**Travel stop for a carriage on an extruded rail**

- Datum: the rail's base for heights, its side face for distances outward.
- The side face has a T-slot for M5 nuts, centred at height 15. The stop must be able to go anywhere along it.
- The carriage's end face spans heights 26 to 67 and reaches from 1.5 to 25.5 mm out from the side face. From that face its underside runs back at height 26.
- A rubber pad, 38 x 8 and 8 thick, is stuck on the stop. It must meet the carriage at heights 27 to 65, between 1.5 and 9.5 mm out.
- Load: 330 N steady from a stalled motor. A crash brings 13 kg at 600 mm/s.
- Glue mist.
- 600 a year.

The slot is at height 15 and the pad's middle at 46, so the stop is a foot with a horn standing up from it. Both come from one 10 mm plate, which backs the 8 mm pad fully.

The foot is 44 long and 16 high. Its top is at height 23, so the carriage's skirt passes 3 mm above it. Two M5 screws, 30 apart and with sunk heads, resist the horn's tipping.

The horn is 12 mm wide along the rail and ends at height 66. Radii of 3.5 mm ease the corners at its root. Just above them, 330 N x 19.5 mm / 240 mm³ gives 27 MPa. If a crash peaks at 1.5 kN, that becomes 122 MPa, still safe in 6061-T6.

The screws hold by friction, roughly 900 N, so a full-speed crash may shift the stop along its slot. It then has to be reset.

It is milled from plate and anodised.

CAD program (CadQuery, mm):

```python
"""End stop. Its foot lies on a side slot, and its horn stands in the way of the carriage's end face.

X runs up from the slot's middle, 15 above the rail's base; Y runs along the rail, and Z out from its side face.
"""

import cadquery as cq

STOP_FOOT = (16, 44)
STOP_HORN = (51, 12)
STOP_T = 10
STOP_SCREWS = 30
CLEAR = {3: 3.4, 4: 4.5, 5: 5.5, 6: 6.6, 8: 9}
SINK = {4: (7.8, 4.5), 5: (9.5, 5.2)}

horn = (
    cq.Workplane("XY")
    .box(*STOP_HORN, STOP_T, centered=(False, True, False))
    .edges("|Z and >X")
    .fillet(1)
)

stop = (
    cq.Workplane("XY")
    .box(*STOP_FOOT, STOP_T, centered=(True, True, False))
    .edges("|Z")
    .fillet(1)
    .union(horn)
    .edges(
        cq.selectors.BoxSelector(
            (STOP_FOOT[0] / 2 - 0.1, -STOP_HORN[1] / 2 - 0.1, 0.1),
            (STOP_FOOT[0] / 2 + 0.1, STOP_HORN[1] / 2 + 0.1, STOP_T - 0.1),
        )
    )
    .fillet(3.5)
    .faces(">Z")
    .workplane(origin=(0, 0, STOP_T))
    .pushPoints([(0, -STOP_SCREWS / 2), (0, STOP_SCREWS / 2)])
    .cboreHole(CLEAR[5], *SINK[5])
)

result = stop
```
